- This piece and its mirror image enclose a drone's rear leg and carry the hinge lug of a folding spray boom.
- Datum: a point on the leg's axis, level with the boom. The two pieces meet in the plane of leg and boom.
- Leg: 35 mm tube, its top leaning 12.6° inward from square to the boom. A cross hole for M5 lies 16 mm up the leg.
- Lug: a fork with an 8 mm slot that takes both pieces together. Its M5 holes lie 40.4 and 60.4 mm outboard; the slot ends 70.4 mm outboard.
- Boom: about 1.5 kg, centred 0.35 m beyond a pivot that lies 92.4 mm outboard. Hard landings reach 2 g.
- Spray drifts over it constantly.
- Needed: 4,000 a year.

At 2 g the boom weighs 29.4 N and turns the lug's two bolts with 29.4 N × 0.392 m = 11.5 N m. They stand 20 mm apart, so each takes about 575 N, which is little for M5 in two flanges.

The 8 mm slot puts the flange's outer face 4 mm from the middle plane. It ends 9 mm beyond the outer bolt and 1 mm short of the slot's floor. Round the leg it becomes a half sleeve with a 3.3 mm wall that grips 80 mm of the tube. The face stays 0.3 mm off the middle plane, so the bolts clamp the leg.

The bolt through the leg keeps the bracket from sliding or turning; its boss rises 21.5 mm from the middle plane, just clear of the sleeve. A further bolt closes the flange inboard of the leg. Past it nothing fastens, so the plate ends 36 mm inboard of the leg's axis, which leaves 9 mm from the bolt's centre to the nearest edge. Run on to 74 mm, it would carry another 40 × 46 × 3.7 mm of aluminium, about 18 g a piece, and hold nothing with it.

I forge it in 6061-T6 with 3° draft, drill four holes and anodise it. In a sharp corner between sleeve and flange the metal would lap and the die wear, so that corner has a 3 mm radius, which still clears the inboard bolt's nut by 1.6 mm. The radius reaches 22.8 mm from the leg's axis; at the sleeve's ends the flange reaches 26 mm to each side, so that the radius ends on flat metal. The outer edges have 1 mm, which helps the metal to fill the die.

CAD program (CadQuery, mm):

```python
"""Boom bracket front."""

import math
import cadquery as cq

CLEAR = {3: 3.4, 4: 4.5, 5: 5.5, 6: 6.6, 8: 8.4}
LEG_D = 35
LEG_SPLAY = 12.6
FOOT_X = 358
GAP = 0.3  # of each half of a clamp from the middle plane
BOOM_X = 381
BOOM_AT = 318
LUG_BOLTS = (-32, -52)


def polar(r, angle):
    return r * math.cos(math.radians(angle)), r * math.sin(math.radians(angle))


def leg_point(along):
    """A point on the axis of the right leg, in its plane."""
    up, inward = polar(along, LEG_SPLAY)
    return FOOT_X - inward, 0, up


BRACKET_BOLTS = (-24, 16)


def on_leg(along, across=0):
    c, s = polar(1, LEG_SPLAY)
    return across * c - along * s, across * s + along * c


def lying(start, end, d):
    """A cylinder along the leg, in the plane z = 0."""
    plane = cq.Plane(origin=(*on_leg(start), 0), xDir=(0, 0, -1), normal=(*on_leg(1), 0))
    return cq.Workplane(plane).circle(d / 2).extrude(end - start)


LEG_BOSS = 21.5
CLAMP_FLANGE = 4
WALL = 3.3
DRAFT = 3
ROOT_R, EDGE_R = 3, 1  # forging radii: between sleeve and flange, and of the outer edges
BOOM_REACH = BOOM_X - leg_point(BOOM_AT)[0]
BRACKET_EARS = [*[(BOOM_REACH + x, 0) for x in LUG_BOLTS], on_leg(BRACKET_BOLTS[0], -29)]


def boom_bracket_forging():
    shape = [on_leg(30, -26), on_leg(30, 26), (BOOM_REACH - 23, 17), (BOOM_REACH - 23, -17), on_leg(-50, 26), on_leg(-50, -26), (-36, -28)]  # wide enough for the root radius at the sleeve's ends
    outline = cq.Sketch().polygon([*shape, shape[0]]).vertices().fillet(2)
    envelope = cq.Workplane("XY", origin=(0, 0, GAP)).placeSketch(outline).extrude(25 - GAP, taper=DRAFT)
    bracket = (
        cq.Workplane("XY")
        .box(400, 400, CLAMP_FLANGE, centered=(True, True, False))
        .union(lying(-60, 40, LEG_D + 2 * WALL))
        .intersect(envelope)
        .cut(lying(-60, 40, LEG_D))
    )
    along_leg = cq.selectors.ParallelDirSelector(cq.Vector(*on_leg(1), 0))
    bracket = bracket.edges(along_leg).edges(">Z").fillet(ROOT_R)
    bracket = bracket.edges(cq.selectors.NearestToPointSelector((BOOM_REACH - 23, 0, CLAMP_FLANGE))).fillet(EDGE_R)  # runs on round the whole rim
    boss = (
        cq.Workplane("XZ")
        .polyline([(0, LEG_D / 2 + 1), (6.25, LEG_D / 2 + 1), (5.93, LEG_BOSS), (0, LEG_BOSS)])
        .close()
        .revolve(360, (0, 0, 0), (0, 1, 0))
        .faces(">Z")
        .edges()
        .fillet(EDGE_R)
        .translate((*on_leg(BRACKET_BOLTS[1]), 0))
    )
    return bracket.union(boss)


def make_boom_bracket_front():
    holes = (
        cq.Workplane("XY")
        .pushPoints([on_leg(BRACKET_BOLTS[1]), *BRACKET_EARS])
        .circle(CLEAR[5] / 2)
        .extrude(LEG_BOSS + 1)
    )
    return boom_bracket_forging().cut(holes)


result = make_boom_bracket_front()
```
